We need a rain seal between a drone's plastic canopy and the flat aluminium deck under it. The canopy's rim is 2 mm thick, follows the deck's edge, and stops 2 mm above the deck when its four screws are home.

The deck's edge, from the body's centre with the nose at -y:
- nose at y = -236, tail at y = 196
- four diagonal faces 217 mm from the centre, each ending 39 mm to the waist side of its diagonal
- from there a 45° return to a waist at x = ±146
- on each waist a bulge of 112 mm radius about x = ±46, reaching ±158
- corners rounded to 5 mm

On the diagonal faces, the feet of the canopy's brackets begin 8 mm inside the edge. From there the brackets reach out to the canopy's wall, 4 mm above the deck at the lowest. The canopy comes off for service. It sees light rain from -10 to 40 °C. 100 a year.

A closed ring with no joint has no place to start leaking, so I cut it in one piece from soft closed-cell EPDM foam sheet; open cells would soak the rain through. At 100 a year a laser does this without a cutting die.

The sheet is 3 mm thick. Under the rim it is squeezed by 1 mm, a third of its height, which lets it follow waviness in a formed canopy without much force from only four screws.

The outside follows the deck's edge exactly. The band is 7 mm wide: a 2 mm rim can wander and still land on foam, and 1 mm stays free before the brackets' feet. Corners are rounded to 5 mm inside and out. The ring is stuck to the deck, so it stays in place when the canopy is lifted. It is tucked under the four brackets as it is laid; they leave 1 mm over the free foam.

The part in build123d (millimetres):

```python
"""Gasket."""

import math
from build123d import *

def sind(angle):
    return math.sin(math.radians(angle))


def cosd(angle):
    return math.cos(math.radians(angle))


NOSE_Y, TAIL_Y, WAIST_X = -236, 196, 146
BROW_R = 217
BROW_SIDE = 39
CREASE_R = 5
BLISTER_X = 96
BLISTER_OUT = 158
BLISTER_R = 112
GASKET_T = 3
GASKET_W = 7


def both_sides(points):
    """An outline from its half on the +x side."""
    return [*points, *[(-x, y) for x, y in reversed(points) if x]]


def on_diagonal(r, side, angle):
    """The place r out along a diagonal and side to the left of it."""
    return r * cosd(angle) - side * sind(angle), r * sind(angle) + side * cosd(angle)


def blister_plan(inset):
    with BuildSketch() as plan:
        with Locations((BLISTER_OUT - BLISTER_R, 0)):
            Circle(BLISTER_R - inset)
        split(bisect_by=Plane.YZ.offset(BLISTER_X), keep=Keep.TOP)
    return plan.sketch


def body_outline(inset=0.0):
    """The deck's edge seen from above, moved in by inset: nose, four diagonal faces, a waist with a bulge each side, tail."""
    across = (BROW_R - inset) / sind(45)
    nose, tail, waist = NOSE_Y + inset, TAIL_Y - inset, WAIST_X - inset
    brow_x, brow_y = on_diagonal(BROW_R - inset, inset - BROW_SIDE, 45)
    waist_y = brow_y - (brow_x - waist)
    with BuildSketch() as outline:
        Polygon(*both_sides([(across + nose, nose), (brow_x, -brow_y), (waist, -waist_y), (waist, waist_y), (brow_x, brow_y), (across - tail, tail)]), align=None)
        add(blister_plan(inset))
        mirror(blister_plan(inset), about=Plane.YZ)
    return outline.sketch


def rounded_outline(inset):
    with BuildSketch() as outline:
        add(body_outline(inset))
        fillet(outline.vertices(), CREASE_R)
    return outline.sketch


def gasket_outline():
    with BuildSketch() as gasket:
        add(rounded_outline(0))
        add(rounded_outline(GASKET_W), mode=Mode.SUBTRACT)
    return gasket.sketch


with BuildPart() as gasket:
    extrude(gasket_outline(), GASKET_T)

result = gasket.part
```
